- Visible front wall of a table radio. Datum: centre line, table level (x, z), front face.
- Stands inside a shell 464 wide at z 154, arched to 302 high, with inside radii of 1392 (top), 642 (sides), 30 (shoulders) and 37 (heels, rising from the shell's floor at z 15); panel's lower edge at z 19.
- Dial frame at (104, 180): spigot 155, flange 176, three lugs 12 wide reaching out 87 at 0°, 120° and 240°.
- 6 mm shafts at z 65, x 35, 104 and 173.
- A loudspeaker board lies against the back. Its 3.5 mm screws reach 6.5 into the panel at (-190, 86), (-190, 274), (20, 81), (32, 286). It weighs 2.1 kg equipped and sees 15 g.
- To be seen or heard through the panel: a 146 sound hole at (-91, 181) and a 41 indicator frame at (0, 250).
- Five 4 mm bars, z 165 to 197, run 3.5 behind the front face. Their ends, at x -195 and 13, must be hidden.
- Trim pins, 2 mm, 8 deep, at z 24, x -120, 0, 120.
- No visible fasteners; 20,000 a year.

This is the face of the set, so I use 9 mm plywood with a walnut face, varnished. It is routed from the back with the veneer down, so the cuts that must not show stay blind.

- The dial hole is 157, 1 mm clear of the spigot all round, with notches 0.3 clear of the lugs.
- One arched opening with 12 mm corners serves both loudspeaker and indicator. A web of about 23 mm remains between it and the dial hole with its notches.
- The bars' ends lie in two pockets, 22 x 44 and 5.8 deep. The 3.2 mm left in front hides them and clears the bars by 0.3.
- The shaft holes are 10, so a pushed shaft doesn't touch the wood.
- The board's pilot holes are 2.5 wide and 7 deep, which leaves 2 mm unbroken.

At 15 g each screw pulls 2.1 x 9.81 x 15 / 4 = 77 N on a short thread. That is the weak point, to be tested.

CAD program (FreeCAD, mm):

```python
"""Front panel. The brief's z is y here; the front face is at z = 0 and the back at z = -9."""

import FreeCAD as App
import Part
from FreeCAD import Vector

WIDTH = 480
HEIGHT = 310
TOP_R, SIDE_R, WIDEST_Z, SHOULDER_R, HEEL_R = 1400, 650, 154, 38, 45
RUNNER_H = 9
RIM_PROUD = 2
TRIM_Z = 24
SHELL_T = 6
PLY = 9
GLUE = 0.1
SLIP = 0.3
WALL = RIM_PROUD + SHELL_T
BOTTOM_Z = RUNNER_H + SHELL_T
FLOOR_Z = BOTTOM_Z + PLY
PANEL_REBATE = 5
TRIM_PINS = (-120, 0, 120)
PILOT = 2.1
PILOT_35 = 2.5
PILOT_DEPTH = 7
GRILLE_TOP, GRILLE_TOP_R = (0, 271.5), 1350
GRILLE_BOTTOM, GRILLE_BOTTOM_R = (25, 90.5), 1200
GRILLE_LEFT, GRILLE_LEFT_R = (-188, 178), 290
GRILLE_RIGHT_R, GRILLE_CORNER = 102, 12
SPEAKER = (-91, 181)
BAR_D = 4
BAR_SPAN = 204
BAR_POCKET = (22, 44)
BAR_POCKET_DEPTH = 5.8
BAFFLE_SCREWS = [(-190, 86), (-190, 274), (20, 81), (32, 286)]
DIAL = (104, 180)
KNOB_Z = 65
KNOB_PITCH = 69
KNOBS = [(DIAL[0] + i * KNOB_PITCH, KNOB_Z) for i in (-1, 0, 1)]
DIAL_HOLE = 157
BOSS_R = 87
BOSS_W = 12
BOSS_CORNER = 4
SHAFT_HOLE = 10

CLIP_ANGLES = (0, 120, 240)
BAR_POCKETS = [
    (SPEAKER[0] + side * (BAR_SPAN - BAR_POCKET[0] + 2 * BAR_D) / 2, SPEAKER[1])
    for side in (-1, 1)
]


def disc(radius, centre):
    return Part.makeCylinder(radius, PLY, Vector(centre[0], centre[1], -PLY))


def slab(x, y):
    """A panel-thick blank with its lower left corner at a point."""
    return Part.makeBox(WIDTH, HEIGHT, PLY, Vector(x, y, -PLY))


def upright_edges(shape):
    return [e for e in shape.Edges if e.BoundBox.ZLength > 1]


def outline(inset, above):
    """The cabinet seen from the front, set in by so much and cut off below a height."""
    side = disc(SIDE_R - inset, (SIDE_R - WIDTH / 2, WIDEST_Z))
    shape = disc(TOP_R - inset, (0, HEIGHT - TOP_R))
    shape = shape.common(side)
    shape = shape.common(side.mirror(Vector(0, 0, 0), Vector(1, 0, 0)))
    shape = shape.common(slab(-WIDTH / 2, RUNNER_H - RIM_PROUD + inset))
    shoulders = [e for e in upright_edges(shape) if e.CenterOfMass.y > WIDEST_Z]
    shape = shape.makeFillet(SHOULDER_R - inset, shoulders)
    heels = [e for e in upright_edges(shape) if e.CenterOfMass.y < WIDEST_Z]
    shape = shape.makeFillet(HEEL_R - inset, heels)
    return shape.common(slab(-WIDTH / 2, above))


def grille_opening():
    shape = disc(GRILLE_LEFT_R, (GRILLE_LEFT[0] + GRILLE_LEFT_R, GRILLE_LEFT[1]))
    shape = shape.common(disc(GRILLE_TOP_R, (GRILLE_TOP[0], GRILLE_TOP[1] - GRILLE_TOP_R)))
    shape = shape.common(disc(GRILLE_BOTTOM_R, (GRILLE_BOTTOM[0], GRILLE_BOTTOM[1] + GRILLE_BOTTOM_R)))
    shape = shape.common(slab(DIAL[0] - WIDTH, 0))
    shape = shape.cut(disc(GRILLE_RIGHT_R, DIAL))
    return shape.makeFillet(GRILLE_CORNER, upright_edges(shape))


def boss_notches(grow=0):
    """The notches for the dial frame's three lugs, larger than the lugs by so much all round."""
    corner = Vector(DIAL[0] + BOSS_R - 2 * BOSS_W - grow, DIAL[1] - BOSS_W / 2 - grow, -PLY)
    notch = Part.makeBox(2 * (BOSS_W + grow), BOSS_W + 2 * grow, PLY, corner)
    notch = notch.makeFillet(BOSS_CORNER + grow, upright_edges(notch))
    return [notch.rotated(Vector(*DIAL, 0), Vector(0, 0, 1), a) for a in CLIP_ANGLES]


panel = outline(WALL + GLUE, FLOOR_Z - PANEL_REBATE)
panel = panel.cut(grille_opening())
for notch in boss_notches(SLIP):
    panel = panel.cut(notch)

holes = [disc(DIAL_HOLE / 2, DIAL)]
holes += [disc(SHAFT_HOLE / 2, p) for p in KNOBS]
holes += [disc(PILOT / 2, (x, TRIM_Z)) for x in TRIM_PINS]

screw_pilots = [
    Part.makeCylinder(PILOT_35 / 2, PILOT_DEPTH, Vector(x, y, -PLY)) for x, y in BAFFLE_SCREWS
]

bar_pockets = []
for x, y in BAR_POCKETS:
    corner = Vector(x - BAR_POCKET[0] / 2, y - BAR_POCKET[1] / 2, -PLY)
    pocket = Part.makeBox(*BAR_POCKET, BAR_POCKET_DEPTH, corner)
    bar_pockets.append(pocket.makeFillet(5, upright_edges(pocket)))

for tool in holes + screw_pilots + bar_pockets:
    panel = panel.cut(tool)

result = panel.removeSplitter()
Part.show(result)
```
